Three plastic gears in a toy's gearbox each turn on a fixed pin, and one pin should serve all three places. The box is two moulded halves. Measured from its middle plane, each pin can be supported from these faces outward:

- first axis: -8.2 and 3.0 mm
- second axis: -7.65 and 6.8 mm
- third axis: -1.45 and 7.65 mm

The outside of the box is at ±12.3 mm, and nothing may show there. The right half must hold the pin, and the left half slips over it during closing. The case bores will be made to your diameter.

The worst load is 23 N on the first axis, at the middle plane. The smallest gear has a root circle of 4.15 mm. The box is greased. Volume is 300,000 pins a year.

One length has to suit three different spans. At 23 mm the pin reaches 11.5 mm each way, which leaves 0.8 mm to the outside of the box at each end. The shortest support is then 3.3 mm, on the first axis.

The diameter is 2 mm. The worst bending is 23 × 8.2 × 3.0 / 11.2 = 51 N·mm, which gives 51 / 0.785 = 65 MPa, low for steel. A 3 mm pin would leave the smallest gear under 0.5 mm of wall round its bore; 2 mm leaves almost 1 mm.

The pin has no head, because the floors of its seats fix its position. Both ends have 0.3 mm chamfers: one starts the press into the right half, the other guides the left half over three pins at once.

The end that is pressed in has a straight knurl. The right half's bores are to be 0.03 mm under the pin, and the scatter of moulding can use that up, so a smooth pin may sit loose. The knurl is 2.08 mm across, so even then its ridges bite 0.04 mm into the plastic. It runs from 0.4 to 2.8 mm from the end, which keeps it inside the shortest seat. The pin must go into the right half with this end first.

It is made from cold-heading wire, cut and formed at high speed. The knurl is rolled on, and the pin is then nickel plated against rust.

The model, in FreeCAD:

```python
"""Gear pin, from its left end at z = 0 down to its right end at z = -23. The box's middle plane is at z = -11.5."""

import FreeCAD as App
import Part
from FreeCAD import Vector

PIN = 2
PINS = {"short": 7, "link": 10.5, "long": 35.5, "gun": 6.4, "wheel": 10, "gear": 23, "crown": 9.5, "hip": 16, "spindle": 18, "lay": 75.5, "turret": 22.6, "axle": 63.6}  # lengths
KNURL, KNURL_ENDS, RIDGES = 2.08, (0.4, 2.8), 24  # across its ridges, how far from the pin's right end it starts and stops, and their number
d = PIN
long = PINS["gear"]

shaft = Part.makeCylinder(d / 2, long, Vector(0, 0, -long))
shaft = shaft.makeChamfer(0.3, [e for e in shaft.Edges if isinstance(e.Curve, Part.Circle)])

# the straight knurl, which the right half holds
z = KNURL_ENDS[0] - long
profile = Part.makePolygon([
    Vector(KNURL / 2 - 0.1, -0.1, z),
    Vector(KNURL / 2, 0, z),
    Vector(KNURL / 2 - 0.1, 0.1, z),
    Vector(KNURL / 2 - 0.1, -0.1, z),
])
ridge = Part.Face(profile).extrude(Vector(0, 0, KNURL_ENDS[1] - KNURL_ENDS[0]))
ridges = [ridge.rotated(Vector(0, 0, 0), Vector(0, 0, 1), i * 360 / RIDGES) for i in range(RIDGES)]

result = shaft.fuse(ridges).removeSplitter()
Part.show(result)
```
